The shaft of a drone's direct-drive motor holds the spinning bell and propeller in two ball bearings, 25 x 47 x 12 mm. Take the propeller-side face of the bearing nearer the propeller as zero, plus toward the propeller.

The second bearing lies from -26 to -38, with a loose spacer between the inner rings. An end washer with a 9 mm hole presses on the inner ring at -38. Inner rings are 32 mm across; the fixed housing ends at zero, and its shoulder from -12 to -26 keeps the outer rings apart. The bell rests on your face at +8, in a recess 58 mm wide, and has a 20 mm bore and a boss 8 mm thick. On it lies the hub bar, 8 mm thick, also bored 20 mm. Four M6 screws on a 30 mm square pass through both.

Thrust reaches 640 N, in either direction, as half the motors hang upside down. Cruise bends the shaft once a turn, at up to 2300 rpm. Rain falls on the end. Make 1,600 a year.

Bending that reverses at every turn calls for a tough steel: 42CrMo4, bought quenched and tempered, turned and zinc-plated with the fits masked. The motor's torque goes from bell to hub above the bearings, so the shaft itself carries only thrust and bending.

The bearing seat is 25.01 mm, a light press. A shoulder 30 mm across bears on the inner ring alone and lifts the flange 1 mm clear of the housing. An M8 thread in the end takes the washer's screw. The shaft stops 0.6 mm inside the last bearing's face, so the screw clamps the rings and not the shaft. Thrust is thus held both ways.

The flange is 56 mm wide and 7 mm thick, with four M6 threads right through. Above it a 19.98 mm nose, 13 mm long, centres the bell and reaches 5 mm into the hub bar. I keep the shaft solid, so that no rain runs down through it.

The model, in CadQuery:

```python
"""Motor shaft. z runs toward the propeller; the brief's zero lies at z = 43."""

import math
import cadquery as cq


def tan(degrees):
    return math.tan(math.radians(degrees))


PITCH = {3: 0.5, 4: 0.7, 5: 0.8, 6: 1, 8: 1.25, 10: 1.5}  # ISO metric coarse
DRILL_POINT = 140
LEAD_IN = 0.5
BOTH = (-1, 1)
BASE_HUB_Z = 43
BEARING_BORE = 25
BEARING_W = 12
BEARING_SPLIT = 32
SHAFT_SEAT_D = BEARING_BORE + 0.01  # k6
BEARING_Z = (5, BASE_HUB_Z - BEARING_W)
BELL_TOP_Z = 51
SHAFT_FLANGE_D, SHAFT_NOSE_D, SHAFT_END_Z, SHAFT_NOSE_Z = 56, 20, BEARING_Z[0] + 0.6, 64  # solid, so that no rain runs down it
HUB_BOLTS = [(15 * a, 15 * b) for a in BOTH for b in BOTH]
HUB_BOLT_D = 6
END_TAP_D, END_TAP_DEPTH = 8, 15


def turned(points):
    """Revolves corners (radius, place along the axis) about z."""
    return cq.Workplane("XZ").polyline(points).close().revolve(360, (0, 0, 0), (0, 1, 0))


def tapped(z, d, depth):
    """A blind tapped hole up the axis from z. It has three pitches of core hole under the thread, and ends in the drill's point."""
    core_r = round(d - PITCH[d], 2) / 2
    core_end = z + depth + 3 * PITCH[d]
    return turned([
        (0, z), (d / 2, z), (d / 2, z + depth), (core_r, z + depth),
        (core_r, core_end), (0, core_end + core_r / tan(DRILL_POINT / 2)),
    ])


SHAFT_PROFILE = [
    (0, SHAFT_END_Z), (SHAFT_SEAT_D / 2 - LEAD_IN, SHAFT_END_Z), (SHAFT_SEAT_D / 2, SHAFT_END_Z + LEAD_IN), (SHAFT_SEAT_D / 2, BASE_HUB_Z),
    (BEARING_SPLIT / 2 - 1, BASE_HUB_Z), (BEARING_SPLIT / 2 - 1, BASE_HUB_Z + 1), (SHAFT_FLANGE_D / 2, BASE_HUB_Z + 1), (SHAFT_FLANGE_D / 2, BELL_TOP_Z),
    (SHAFT_NOSE_D / 2 - 0.01, BELL_TOP_Z), (SHAFT_NOSE_D / 2 - 0.01, SHAFT_NOSE_Z - LEAD_IN), (SHAFT_NOSE_D / 2 - LEAD_IN, SHAFT_NOSE_Z),
    (0, SHAFT_NOSE_Z),
]

hub_bolt_holes = (
    cq.Workplane("XY", origin=(0, 0, BELL_TOP_Z))
    .pushPoints(HUB_BOLTS)
    .circle(HUB_BOLT_D / 2)
    .extrude(-(BELL_TOP_Z - BASE_HUB_Z - 1))
)

result = (
    turned(SHAFT_PROFILE)
    .cut(hub_bolt_holes)
    .cut(tapped(SHAFT_END_Z, END_TAP_D, END_TAP_DEPTH))
)
```
